Output of a robot's shoulder joint. It is screwed to the shoulder link, and the joint's housing turns round it with the upper arm. Datum z = 0 is its face against the shoulder link; the gear lies above.

- Link: bore 74 mm, eight M4 threads on an 88 mm circle, a 3 mm dowel standing out 2 mm at radius 43.5 mm, midway between two threads.
- Surrounding shell: bore 98 mm.
- Shaft seal: lip 50 mm, from z = 4.5 to 8.5.
- Crossed roller bearing: bore 40 mm, with its shim from z = 9.7 to 20. A clamp disc 3.5 mm thick lies on it.
- Flexspline above the disc: bore 16 mm, eight M5 screws on a 24 mm circle.
- Cable sleeve on the axis: 7.96 mm outside, 7 mm inside, from z = 9 upward.
- Slip ring from below: flange 27 mm across at z = 7, two M2 screws on a 21.6 mm circle.
- Peaks: 107 N·m of torque, 70 N·m of tilting that reverses as the arm starts and stops.
- 600 a year.

Bearing, seal, gear and link must all run true to one axis, so every fit is turned in one chucking from 7075-T6 bar. Hard anodising gives the seal a land that wears slowly. Only the land is coated, from z = 6 to 9, and all else is masked. A coat 0.05 mm thick would add 0.05 mm to the hub's diameter, which has 0.01 mm of play in the bearing, and can halve the fatigue strength at the foot of the land.

The flange is 97 mm across and 4 mm thick. A pilot 73.96 mm across centres it in the link, and the dowel sets its angle. Tilting bends the flange to and fro at the foot of the 50 mm seal land. A 1.5 mm fillet there eases the corner and still clears the seal.

The bearing hub ends at z = 19.96. Bearing and shim stand 0.04 mm proud of it, so the clamp disc nips the ring before it seats on metal. A nose 15.99 mm across centres the flexspline.

At peak torque each M5 screw carries 107 / (8 × 0.012) = 1,115 N. Its thread is 8.3 mm deep and ends above the slip ring's recess. The two M2 holes lie between the M5 holes, since they overlap in height.

The model, in CadQuery:

```python
"""Heavy output flange."""

import cadquery as cq

PITCH = {2: 0.4, 5: 0.8}
CLEAR = {4: 4.5}
SLIP = 0.04  # play of a pilot, taken off the shaft
REGISTER = 0.01  # play of the pilots that centre a strain wave gear; they keep its cam within 0.02 of run-out
LEAD_IN = 0.4
FLANGE_T = 4
FLANGE_ROOT_R = 1.5  # at the foot of the seal land, where the tilting moment bends the flange to and fro
PILOT_H = 2
DOWEL_D = 3
DOWEL_OUT = 2
ROLLER_TOP = 20
ROLLER_W = 10
SHIM_T = 0.3
ROLLER_Z = ROLLER_TOP - SHIM_T - ROLLER_W
LUGS = 8
SLEEVE_SEAT, SLEEVE_ID, SLEEVE_Z, HOLLOW_Z = 8, 7, 9, 7
SLIP_RING_SCREW_R = 10.8
WALL = 3

shell_r = 52
screw = 4  # thread of the output and lug screws
screw_r = 44
screw_start = 30
pilot_r = 37
roller_bore = 40
seal_bore = 50
cup_bore = 16
cup_screw = 5
cup_screws = 8
cup_screw_r = 12
clamp_t = 3.5
inner_nip = 0.04  # it bends the clamp disc to 10 kN in the large joint and 9 in the heavy one; the peak tilting moments ask for 8.2 and 5.3
room_r = shell_r - WALL
flange_r = room_r - 0.5
cup_z = ROLLER_TOP + clamp_t


def chamfered(points):
    """A closed outline whose corners (r, z, chamfer) are broken."""
    out = []
    for before, corner, after in zip(points[-1:] + points, points, points[1:] + points[:1]):
        here = cq.Vector(*corner[:2])
        if len(corner) > 2:
            ends = [here + (cq.Vector(*other[:2]) - here).normalized() * corner[2] for other in (before, after)]
        else:
            ends = [here]
        out += [(end.x, end.y) for end in ends]
    return out


def turn(outside, inside):
    """Revolves the section between two contours (r, z), each given with z rising."""
    outline = chamfered(outside + inside[::-1])
    return cq.Workplane("XZ").polyline(outline).close().revolve(360, (0, 0, 0), (0, 1, 0))


def bores(radius, count, start, z, d, depth):
    """Cutters on a circle, from height z upwards, or downwards if the depth is negative."""
    return (
        cq.Workplane("XY", origin=(0, 0, z))
        .polarArray(radius, start, 360, count)
        .circle(d / 2)
        .extrude(depth)
    )


pilot, hub, nose = pilot_r - SLIP / 2, roller_bore / 2 - 0.005, (cup_bore - REGISTER) / 2
hub_top, nose_top, hollow = ROLLER_TOP - inner_nip, cup_z + 2.5, roller_bore / 2 - 1

flange = turn(
    [(pilot, -PILOT_H, LEAD_IN), (pilot, 0), (flange_r, 0), (flange_r, FLANGE_T, LEAD_IN),
     (seal_bore / 2, FLANGE_T), (seal_bore / 2, ROLLER_Z, 0.6),
     (hub, ROLLER_Z), (hub, hub_top, LEAD_IN), (nose, hub_top), (nose, nose_top, 0.3)],
    [(pilot - 3, -PILOT_H), (pilot - 5, 0), (hollow, 0, 1), (hollow, HOLLOW_Z),
     (SLEEVE_ID / 2, HOLLOW_Z), (SLEEVE_ID / 2, SLEEVE_Z),
     (SLEEVE_SEAT / 2, SLEEVE_Z), (SLEEVE_SEAT / 2, nose_top, 0.3)],
)

# Root of the seal land
root = seal_bore / 2 + 1
flange = flange.edges(
    cq.selectors.BoxSelector((-root, -root, FLANGE_T - 0.1), (root, root, FLANGE_T + 0.1), boundingbox=True)
).fillet(FLANGE_ROOT_R)

# Output screws
flange = flange.cut(bores(screw_r, LUGS, screw_start, FLANGE_T, CLEAR[screw], -(FLANGE_T + 0.5)))

# Tapped holes for the screws of the flexspline
flange = flange.cut(bores(cup_screw_r, cup_screws, 0, ROLLER_TOP, cup_screw - PITCH[cup_screw], -9.7))
flange = flange.cut(bores(cup_screw_r, cup_screws, 0, ROLLER_TOP, cup_screw, -8.3))

# Dowel
dowel_angle = screw_start + 90 + 180 / LUGS
flange = flange.cut(bores(screw_r - 0.5, 1, dowel_angle, 0, DOWEL_D + 0.02, DOWEL_OUT + 0.6))

# Slip ring, turned so that its two screws lie between those of the flexspline
slip_ring_angle = 90 + (90 + 180 / cup_screws) % (360 / cup_screws)
flange = flange.cut(bores(SLIP_RING_SCREW_R, 2, slip_ring_angle, HOLLOW_Z, 2 - PITCH[2], 6.5))
flange = flange.cut(bores(SLIP_RING_SCREW_R, 2, slip_ring_angle, HOLLOW_Z, 2, 5.2))

result = flange
```
